The moving table of a ball screw stage, 400 a year. Positions are across and up from the screw's axis.

- Runs on Ø16 shafts at ±42.5, level with the screw, in four open bushings, Ø26 x 36, gap down. Each has a Ø2.6 locating hole at mid-length, 75° from the gap's middle. The shaft supports below are 9 wide at -10 and 14 at -26.
- Driven by a nut: body Ø28, 47 long; flange Ø48 x 10 with flats 40 apart; six Ø5.5 holes on Ø38, two of them at (±13.4, -13.4). Its grease port can be ordered anywhere in the body.
- End faces stop against blocks that reach up to 24. One of them has a Ø24 hole that admits the nut's nose.
- Tool face at least 110 square, above the blocks, for M6 screws at any place along the travel.
- 505 N thrust, 1,205 N sideways, 1,400 N down at that face.
- A Ø15.5 grease coupler comes from the side.
- Light dust; bed at -31.

Fixtures at any place along the travel mean T-slots, and slots, screw channel and shaft clearances all run straight through. So the body is extruded in 6063-T6, sawn to 130 and bored from both ends.

The face is 130 square at 28 up, 4 above the blocks. Two slots, 69 apart, take M6 square nuts.

Bushing seats are 50 deep from each end. Each bushing lies on its seat's floor, with 14 mm of seat left outside it, where a wiper fits. This puts the bushings 66 apart, and thrust loads each by only 505 x 28 / 132 = 107 N. An M4 hole from the side takes a dog screw that stops each one turning or sliding.

A pocket 16.5 deep sinks the nut's flange and leaves 5 mm screw heads 1.5 behind the end face. A keel, 40 wide and down to -20, gives the two lower screws metal.

The grease hole crosses at 55 from the end, between the bushing seats, from a Ø20 well that admits the coupler.

The model, in CadQuery:

```python
"""Carriage."""

import cadquery as cq
from math import cos, radians, sin, tan

SHAFT_OFFSET = 42.5
LEAD_IN = 0.5
PITCH = {3: 0.5, 4: 0.7, 5: 0.8, 6: 1.0}
DRILL_POINT, CHIP_ROOM = 140, 3
CARRIAGE_L, CARRIAGE_W, CARRIAGE_TOP, CARRIAGE_BOTTOM = 130, 130, 28, -10
TOP_SLOT_OFFSET, SIDE_SLOT_HEIGHT = 34.5, 13.5
TOP_SLOT = dict(mouth=6.6, lip=2.5, width=10.6, depth=6.5)
SIDE_SLOT = dict(mouth=6, lip=2, width=11, depth=6.5)
PROFILE_R = 0.5
KEEL_W, KEEL_BOTTOM = 40, -20  # carries the nut's two lower screws
SCREW_CHANNEL_D, RAIL_GAP = 27, 18
POCKET_DEPTH, POCKET_PLAY, POCKET_R = 16.5, 0.5, 5.5  # the screw heads stay behind the face that meets the block
NUT_TAP = 12
NIPPLE_AT, NIPPLE_WELL_D, NIPPLE_WELL_DEPTH = 55, 20, 8.5  # the well takes a gun's coupler of 15.5
NIPPLE_TAP, PASSAGE_L, PASSAGE_POINT = 7, 50, 118
BUSH_D = 26
BUSH_L = 36
BUSH_SPAN = 66  # between the two bushings of a shaft, and between their set screws
BUSH_SEAT = (CARRIAGE_L - BUSH_SPAN + BUSH_L) / 2  # each bushing lies on its floor, centred on its set screw
SET_SCREW_ANGLE = 15
NUT_D, NUT_L = 28, 57
NUT_FLANGE_D, NUT_FLATS, NUT_FLANGE_T, NUT_CIRCLE_D = 48, 40, 10, 38
NUT_HOLES = [(NUT_CIRCLE_D / 2 * cos(radians(a)), NUT_CIRCLE_D / 2 * sin(radians(a))) for a in (0, 45, 135, 180, 225, 315)]


def both_sides(half):
    """A whole outline from its right half."""
    return half + [(-x, y) for x, y in reversed(half)]


def front(z=0):
    return cq.Workplane(cq.Plane((0, 0, z), (1, 0, 0), (0, 0, -1)))


def back(z):
    return cq.Workplane("XY", origin=(0, 0, z))


def facing(point, way):
    return cq.Workplane(cq.Plane(point, (0, 0, 1), way))


def turned(*profile):
    """The solid of revolution of a profile of (diameter, z)."""
    return (
        cq.Workplane("XZ")
        .polyline([(d / 2, z) for d, z in profile])
        .close()
        .revolve(360, (0, 0, 0), (0, 1, 0))
    )


def point_length(d, angle=DRILL_POINT):
    return d / 2 / tan(radians(angle / 2))


def tapped_hole(size, depth, drilled=None, point=DRILL_POINT):
    core, drilled = size - PITCH[size], drilled or depth + CHIP_ROOM
    return turned((0, 0), (size, 0), (size, -depth), (core, -depth), (core, -drilled), (0, -drilled - point_length(core, point)))


def seat(d, depth):
    """A flat-bottomed bore with its lead-in."""
    return turned((0, 0), (d + 2 * LEAD_IN, 0), (d, -LEAD_IN), (d, -depth), (0, -depth))


def t_slot(mouth, lip, width, depth):
    """The corners of a T-slot, as (along the face, into the metal)."""
    return both_sides([(mouth / 2, 0), (mouth / 2, lip), (width / 2, lip), (width / 2, depth)])


CARRIAGE_OUTLINE = both_sides([
    (KEEL_W / 2, KEEL_BOTTOM), (KEEL_W / 2, CARRIAGE_BOTTOM), (CARRIAGE_W / 2, CARRIAGE_BOTTOM),
    *[(CARRIAGE_W / 2 - deep, SIDE_SLOT_HEIGHT - along) for along, deep in t_slot(**SIDE_SLOT)],
    (CARRIAGE_W / 2, CARRIAGE_TOP),
    *[(TOP_SLOT_OFFSET + along, CARRIAGE_TOP - deep) for along, deep in t_slot(**TOP_SLOT)]])
SHAFTS = [(SHAFT_OFFSET, 0), (-SHAFT_OFFSET, 0)]
SET_SCREW_AXES = [facing((side * SHAFT_OFFSET, 0, (CARRIAGE_L + way * BUSH_SPAN) / 2), (side, -tan(radians(SET_SCREW_ANGLE)), 0))
                  for side in (1, -1) for way in (-1, 1)]
NIPPLE_SEAT = facing((CARRIAGE_W / 2 - NIPPLE_WELL_DEPTH, SIDE_SLOT_HEIGHT, NIPPLE_AT), (1, 0, 0))
POCKET_D, POCKET_TOP = NUT_FLANGE_D + 2 * POCKET_PLAY, NUT_FLATS / 2 + POCKET_PLAY
NUT_SEAT = NUT_L - NUT_FLANGE_T + 1


def carriage_extrusion():
    """The extrusion that the carriage is sawn from."""
    return (
        cq.Workplane("XY")
        .polyline(CARRIAGE_OUTLINE)
        .close()
        .extrude(CARRIAGE_L)
        .edges("|Z")
        .fillet(PROFILE_R)
        .cut(cq.Workplane("XY").circle(SCREW_CHANNEL_D / 2).extrude(CARRIAGE_L))
        .cut(cq.Workplane("XY").pushPoints(SHAFTS).circle(RAIL_GAP / 2).extrude(CARRIAGE_L))
        .cut(
            cq.Workplane("XY")
            .pushPoints([(x, y - BUSH_D / 2) for x, y in SHAFTS])
            .rect(RAIL_GAP, BUSH_D)
            .extrude(CARRIAGE_L)
        )
    )


carriage = carriage_extrusion()
for end in (front(), back(CARRIAGE_L)):
    carriage = carriage.cut(end.pushPoints(SHAFTS).eachpoint(seat(BUSH_D, BUSH_SEAT), True))

pocket = (
    cq.Workplane("XY")
    .circle(POCKET_D / 2)
    .extrude(POCKET_DEPTH)
    .union(cq.Workplane("XY").center(0, -POCKET_D / 2).rect(POCKET_D, POCKET_D).extrude(POCKET_DEPTH))
    .cut(cq.Workplane("XY").center(0, POCKET_TOP + POCKET_D / 2).rect(POCKET_D, POCKET_D).extrude(POCKET_DEPTH))
    .edges("|Z and >Y")
    .fillet(POCKET_R)
)
carriage = (
    carriage.cut(pocket)
    .cut(front(POCKET_DEPTH).eachpoint(seat(NUT_D, NUT_SEAT), True))
    .cut(front(POCKET_DEPTH).pushPoints(NUT_HOLES).eachpoint(tapped_hole(5, NUT_TAP), True))
)

for axis in SET_SCREW_AXES:
    carriage = carriage.cut(axis.circle(4 / 2).extrude(BUSH_D))

carriage = (
    carriage.cut(NIPPLE_SEAT.circle(NIPPLE_WELL_D / 2).extrude(NIPPLE_WELL_DEPTH))
    .cut(NIPPLE_SEAT.eachpoint(tapped_hole(6, NIPPLE_TAP, PASSAGE_L, PASSAGE_POINT), True))
)

result = carriage
```
